This shaft holds a drone's rotor in its two bearings. Heights are from the lower bearing's underside. The bearings have 12 mm bores and fill 0 to 8 and 22 to 30. The rotor's aluminium hub is bored 12 H7 from 40 to 58, with a 0.5 mm chamfer at the top, and can reach 100 °C. Above it there is a free space 20 mm across up to 61. Below, a 16 mm washer must seat on the shaft's end and on the bearing together, held by an M5 screw.

The propeller and magnets are both fixed to the hub, so no torque passes through. The rotor lifts with 310 N, and in fast flight bends the shaft with an estimated 27 N m, reversed each turn at up to 3300 rpm. The motor is open to damp air. 720 are wanted yearly.

Bending decides the material. On 12 mm, 27 N m makes 159 MPa, reversed up to 198,000 times an hour. Stainless 420 resists damp and can be hardened, so the bearing seats keep their size. It is turned, hardened, then ground, with journal and hub seat done in one holding so that the rotor runs true.

The seat is 0.045 mm over 12, pressed along 17 of the hub's 18 mm. Aluminium grows more than steel, by about 12 x 13e-6 x 80 = 0.012 mm when hot, so the fit stays tight.

A head of 16 x 2.5 mm sits on top of the hub. The lift pushes the hub up against it, so the press fit isn't the only hold. A 0.5 mm fillet eases the corner beneath. The lower end finishes flush at 0 and has an M5 thread 11 mm deep for the washer's screw.

CAD program (CadQuery, mm):

```python
"""Motor shaft. z = 36 at the lower bearing's underside; the bell is the rotor's hub."""

import cadquery as cq

LEAD_IN = 0.5
BEARING_BORE = 12
BEARING_ZS = (36, 58)
BELL_TOP = 83
BELL_CEILING = 76
PROP_SPIGOT_H = 11
PROP_SPIGOT_TOP = BELL_TOP + PROP_SPIGOT_H
SHAFT_HEAD_D, SHAFT_HEAD_H, SHAFT_END, SHAFT_PRESS = 16, 2.5, BEARING_ZS[0], 0.045  # seat x6 in the bell's H7

SHAFT_R, SHAFT_SEAT_R, SHAFT_TOP = BEARING_BORE / 2, (BEARING_BORE + SHAFT_PRESS) / 2, PROP_SPIGOT_TOP + SHAFT_HEAD_H
SHAFT_FILLET = 0.5
SHAFT_TAP = 11


def make_motor_shaft():
    """Hardened and ground; pressed into the bell, up to its head."""
    return (
        cq.Workplane("XZ")
        .moveTo(0, SHAFT_END)
        .lineTo(SHAFT_R - LEAD_IN, SHAFT_END)
        .lineTo(SHAFT_R, SHAFT_END + LEAD_IN)
        .lineTo(SHAFT_R, BELL_CEILING)
        .lineTo(SHAFT_SEAT_R, BELL_CEILING + LEAD_IN)
        .lineTo(SHAFT_SEAT_R, PROP_SPIGOT_TOP - SHAFT_FILLET)
        .tangentArcPoint((SHAFT_FILLET, SHAFT_FILLET), relative=True)
        .lineTo(SHAFT_HEAD_D / 2, PROP_SPIGOT_TOP)
        .lineTo(SHAFT_HEAD_D / 2, SHAFT_TOP - 0.3)
        .lineTo(SHAFT_HEAD_D / 2 - 0.3, SHAFT_TOP)
        .lineTo(0, SHAFT_TOP)
        .close()
        .revolve(360, (0, 0), (0, 1))
        .faces("<Z")
        .workplane(origin=(0, 0, SHAFT_END))
        .hole(5, SHAFT_TAP + 2)  # M5
    )


result = make_motor_shaft()
```
